The hub joins a vacuum tool to a robot's upright quill. Datum: the quill's axis, z = 0 at its lower end.

- Quill: Ø25, with a flat 1 mm deep on its +y side from z = 12 to 32.
- A stop collar, Ø42, sits on the quill from z = 40 up.
- A separate half-cap closes round the quill from −y, with four M6 screws at x = ±24, z = 10 and 33.
- Cup plate: top at z = −66, a Ø10 centring hole, and four M4 screws from below on Ø25, at 45° to the x axis.
- Air fittings on that plate run along x at y = ±25, 9 mm wide, up to z = −49.5.
- A Ø14 air line crosses at y = −50, z = −36.
- Loads: 20 N m of twist; 250 N sideways at z = −110.
- 500 a year.

Everything here lies round one axis, so I turn the hub from 6061 bar, then mill away the half that the cap fills.

The clamp is Ø92 and grips the quill up to z = 39. Above that a Ø45 recess makes room for the stop collar. The hub's split face stops 0.5 mm short of the quill's centre, so the cap can close on the shaft. With only 5 kN in each M6 screw, friction of 0.15 holds about 75 N m against the 20 N m of twist. A set screw on the flat also fixes the angle.

The wide body ends at z = −28, 1 mm above the crossing air line. From there a Ø36 neck goes down to the plate and passes the fittings at y = ±25 with 2.5 mm to spare. A short Ø10 pilot centres the plate, and four M4 threads, 12 mm deep, hold it.

The part in build123d (millimetres):

```python
"""Tool hub. z = 0 under the quill's end; the cap takes the place of its upper half on the -y side."""

import math
from build123d import *

STROKE = 400
FRAME_Z = 438
LEAD_IN = 0.5
PITCH = {3: 0.5, 4: 0.7, 5: 0.8, 6: 1, 10: 1.5, 12: 1.75, 16: 2}
UP, DOWN = (Align.CENTER, Align.CENTER, Align.MIN), (Align.CENTER, Align.CENTER, Align.MAX)


def ring(pcd, count, start=0):
    """Points spread evenly on a circle."""
    turns = [math.radians(start + 360 * k / count) for k in range(count)]
    return [(pcd / 2 * math.cos(t), pcd / 2 * math.sin(t)) for t in turns]


SPLINE_Z = 10
POST_Z = 74
QUILL_D = 25
QUILL_END = 340
SPLINE_NUT, SCREW_NUT = (-44, -16, 18), (-38, -20, 12)  # from the flange's seat: lower end, end of the outer ring, upper end
NUT_PLATE_T = 10
SCREW_NUT_Z = POST_Z + NUT_PLATE_T
CLAMP_D = 42
CLAMP_H = 10
LIFT_OVERTRAVEL = 4
CUSHION_T = 10
CUSHION_ZS = (SPLINE_Z + SPLINE_NUT[0] - CUSHION_T, SCREW_NUT_Z + SCREW_NUT[2])
CLAMP_ZS = [z + FRAME_Z - QUILL_END for z in (CUSHION_ZS[0] - LIFT_OVERTRAVEL - CLAMP_H, CUSHION_ZS[1] + CUSHION_T + LIFT_OVERTRAVEL + STROKE)]  # from the quill's end
HUB_D = 92
HUB_TOP = 44
HUB_BOTTOM = -28
HUB_NECK_D = 36
HUB_GAP = 0.5
HUB_SCREWS, HUB_SET_Z = [(x, z) for x in (-24, 24) for z in (10, 33)], 22
HUB_RECESS_R, HUB_RECESS_Z = CLAMP_D / 2 + 1.5, CLAMP_ZS[0] - 1  # room for the lower collar
TOOL_Z = -66
TOOL_PILOT = (10, 3)
TOOL_HOLES = ring(25, 4, 45)


def below(points, z):
    """Places that look down, for holes that go up from an underside."""
    return Locations(*[Location((x, y, z), (180, 0, 0)) for x, y in points])


def spin(profile, mode=Mode.ADD):
    """Revolves a half section (r, z) about z."""
    revolve(Plane.XZ * Face(Wire.make_polygon(profile)), Axis.Z, mode=mode)


def bore(d, depth, lead=0):
    """A flat-bottomed hole down from the current places, with its lead-in."""
    Cylinder(d / 2, depth, align=DOWN, mode=Mode.SUBTRACT)
    if lead:
        Cone(d / 2, d / 2 + lead, lead, align=DOWN, mode=Mode.SUBTRACT)


def drilled_depth(d, depth):
    return depth + math.ceil(3 * PITCH[d])


def tapped(d, depth):
    """A blind thread with its core hole."""
    bore(d, depth)
    bore(d - PITCH[d], drilled_depth(d, depth))


def hub_screw_places(y):
    return [Location((x, y, z), (90, 0, 0)) for x, z in HUB_SCREWS]


HUB_SET_SCREW = Location((0, HUB_D / 2, HUB_SET_Z), (-90, 0, 0))

outer, neck, quill, pilot, c = HUB_D / 2, HUB_NECK_D / 2, QUILL_D / 2 + 0.01, TOOL_PILOT[0] / 2 - 0.02, LEAD_IN
with BuildPart() as hub:
    spin([(0, TOOL_Z - TOOL_PILOT[1]), (pilot - c, TOOL_Z - TOOL_PILOT[1]), (pilot, TOOL_Z - TOOL_PILOT[1] + c), (pilot, TOOL_Z), (neck, TOOL_Z), (neck, HUB_BOTTOM),
          (outer - 1, HUB_BOTTOM),
          (outer, HUB_BOTTOM + 1), (outer, HUB_TOP - 1), (outer - 1, HUB_TOP), (HUB_RECESS_R, HUB_TOP), (HUB_RECESS_R, HUB_RECESS_Z), (quill + c, HUB_RECESS_Z),
          (quill, HUB_RECESS_Z - c), (quill, 0), (0, 0)])
    with Locations((0, HUB_GAP - outer, 0)):
        Box(2 * HUB_D, HUB_D, HUB_TOP, align=UP, mode=Mode.SUBTRACT)
    with Locations(*hub_screw_places(HUB_GAP)):
        tapped(6, 15)
    with Locations(HUB_SET_SCREW):
        bore(6, outer - 4)
    with below(TOOL_HOLES, TOOL_Z):
        tapped(4, 12)

result = hub.part
```
